- Names the control circuits of a switchboard breaker, in front of its row of wire terminals.
- Lies on a flat, level deck of glass-filled polyamide.
- Datum: the middle of the row, at the terminals' front face. There are 16 terminal places at 10 mm pitch, the outermost centres 75 mm to each side.
- The deck runs 30 mm forward from the datum to its front edge. Another label begins 113.5 mm to the right.
- The lowest wire openings begin 1.9 mm above the deck; wires and screwdrivers brush over the label.
- Indoors, warm, dry; must stay readable for the life of the board.
- 3,000 a year.

Every one of the 16 places needs its field, so the label has to span 160 mm. I make it 162 × 24 mm. That leaves 6 mm of the deck's 30 mm depth free, so no edge has to lie at the deck's rim or against the terminals, where it would be lifted.

Self-adhesive polyester film, 0.25 mm thick, needs no holes or screws and stays far below the wire openings at 1.9 mm. Polyester stands the warmth and the rubbing of wires better than paper.

The outline is a plain rectangle, cut on a steel-rule die, which is cheap enough for 3,000 a year. Its corners are rounded to 1 mm, because a sharp corner is where a label starts to peel.

The part in CadQuery (millimetres):

```python
"""Terminal label. The origin is the middle of its underside, 13.5 mm in front of the terminals' front face."""

import cadquery as cq

LABEL_T = 0.25

w = 162
h = 24
r = 1

result = cq.Workplane("XY").rect(w, h).extrude(LABEL_T).edges("|Z").fillet(r)
```
